Under a floor robot a wiping cloth must follow the floor, 1.5 mm down and 1.3 mm up, pressed on with only 0.4 N; this part carries it. From the body's centre and the floor, the cloth is 1.5 mm thick and bounded by a circle of 92 mm radius, y -40 and x ±63, and is held by two pads of hook tape, 20 x 30 x 0.8 mm, at x ±38, y -60; the body's underside is at z 6, but a motor housing about 25 x 20 mm at y -60 hangs down to z 2.9. At x ±19.5, y -62 the body has 5 mm guide holes from z 13.3 to 14.7, under which two springs of 5.9 mm outside and 5.2 mm inside diameter, 12.5 mm free length and 0.06 N/mm push down; the yearly number is 200,000.

The plate must be light and low, so it is ABS, 1.8 mm thick, lying on the cloth from z 1.5 to 3.3 and 1 mm inside its edge. An opening of 26 x 21 mm clears the motor housing.

Two posts, 4.6 mm across at the tip, slide in the guide holes and carry the springs. The springs stand on the plate and are squeezed to 10 mm, which gives 2 x 2.5 x 0.06 = 0.3 N; plate and cloth add about 0.1 N. The posts end at z 16.2, and a screw with a washer in each stops the drop after 1.5 mm. They are cored from below so that the plate doesn't sink there.

A rim 1.1 mm thick stiffens the edge. It ends at z 4.7, so it meets the body after 1.3 mm of lift, just before the cloth would touch the motor housing. Pockets 0.8 mm deep take the hook pads flush.

The part in CadQuery (millimetres):

```python
"""Mop plate. Carries the cloth on two hook pads, and slides on two posts; its rim is its upper stop"""

import math
import cadquery as cq

WALL = 1.8  # outer shells
THIN = 1.4  # inner mouldings
RIB = 1.1
DRAFT = 1.0
FINE_DRAFT = 0.6  # ribs, bosses and bores
LEAD = 0.3  # lead-in chamfers
BELLY = 6
SCREW = (2.2, 6.5)
PILOT = 1.75
BOSS = 4.6
MOTOR_D = 20.1
MOTOR_FLAT = 15.1
SUMP_GAP = 0.6
TRAY_CORNER = 8
FAN_Y = -60
MOP_R, MOP_X, MOP_Y, MOP_T = 92, 63, -40, 1.5
MOP_DROP, MOP_LIFT = 1.5, 1.3
MOP_POST_X, MOP_POST_Y = 19.5, -62
SPRING_FITTED = 10
PLATE_TOP = MOP_T + WALL
SPRING_TOP = PLATE_TOP + SPRING_FITTED
MOP_POST_TOP = SPRING_TOP + THIN + MOP_DROP
HOOK_PAD, HOOK_X, HOOK_Y = (20, 30, 0.8), 38, -60  # moulded hook tape; the cloth's own pile is the loop side
SIDES = (1, -1)


def level(z):
    return cq.Workplane("XY", origin=(0, 0, z))


def lean(height, angle=DRAFT):
    return abs(height) * math.tan(math.radians(angle))


def cone(bottom, top, z, height):
    return cq.Workplane(obj=cq.Solid.makeCone(bottom, top, height, cq.Vector(0, 0, z)))


def post(d, root, tip):
    """A drafted boss or cored hole between two heights, d across at its tip."""
    radii = (d / 2 + lean(tip - root, FINE_DRAFT), d / 2)
    return cone(*(radii if tip > root else radii[::-1]), min(root, tip), abs(tip - root))


def pilot(d, mouth, end):
    """A drafted hole with a lead-in, d across at half its depth."""
    bore = post(d - lean(end - mouth, FINE_DRAFT), mouth, end)
    return bore.union(cone(d / 2 - LEAD, d / 2 + LEAD, mouth - 2 * LEAD, 2 * LEAD))


def d_outline(radius, front, corner, half_width, grow=0.0):
    """A circle cut off at y = front, and at both sides, with round corners."""
    return (
        cq.Sketch()
        .circle(radius + grow)
        .push([(0, front + grow - 1.5 * radius)])
        .rect(2 * (half_width + grow), 3 * radius, mode="i")
        .reset()
        .vertices()
        .fillet(corner + grow)
        .reset()
    )


def mop_outline(grow):
    return d_outline(MOP_R, MOP_Y, TRAY_CORNER, MOP_X, grow)


MOP_POSTS = [(side * MOP_POST_X, MOP_POST_Y) for side in SIDES]

# opening around the motor sump, wider at the top
sump_grow = SUMP_GAP + WALL + 0.6
sump_r = MOTOR_D / 2 + sump_grow
opening = (
    level(MOP_T)
    .rect(2 * MOTOR_D, MOTOR_FLAT + 2 * sump_grow)
    .extrude(WALL, taper=-DRAFT)
    .intersect(cone(sump_r, sump_r + lean(WALL), MOP_T, WALL))
    .translate((0, FAN_Y, 0))
)
plate = level(MOP_T).placeSketch(mop_outline(-1)).extrude(WALL, taper=DRAFT).cut(opening)

# rim
rim_height = BELLY - MOP_LIFT - PLATE_TOP
rim = (
    level(PLATE_TOP)
    .placeSketch(mop_outline(-1.5))
    .extrude(rim_height, taper=DRAFT)
    .cut(level(PLATE_TOP).placeSketch(mop_outline(-1.5 - RIB)).extrude(rim_height, taper=-DRAFT))
)
plate = plate.union(rim)

# hook pads
plate = plate.cut(
    level(MOP_T)
    .pushPoints([(side * HOOK_X, HOOK_Y) for side in SIDES])
    .box(HOOK_PAD[0] + 1, HOOK_PAD[1] + 1, HOOK_PAD[2], centered=(True, True, False))
)

# posts
pilot_end = MOP_POST_TOP - SCREW[1] - 0.3
for x, y in MOP_POSTS:
    plate = (
        plate.union(post(BOSS, PLATE_TOP, MOP_POST_TOP).translate((x, y, 0)))
        .cut(pilot(PILOT, MOP_POST_TOP, pilot_end).translate((x, y, 0)))
        .cut(post(2.2, MOP_T, pilot_end - THIN).translate((x, y, 0)))
    )

result = plate
```
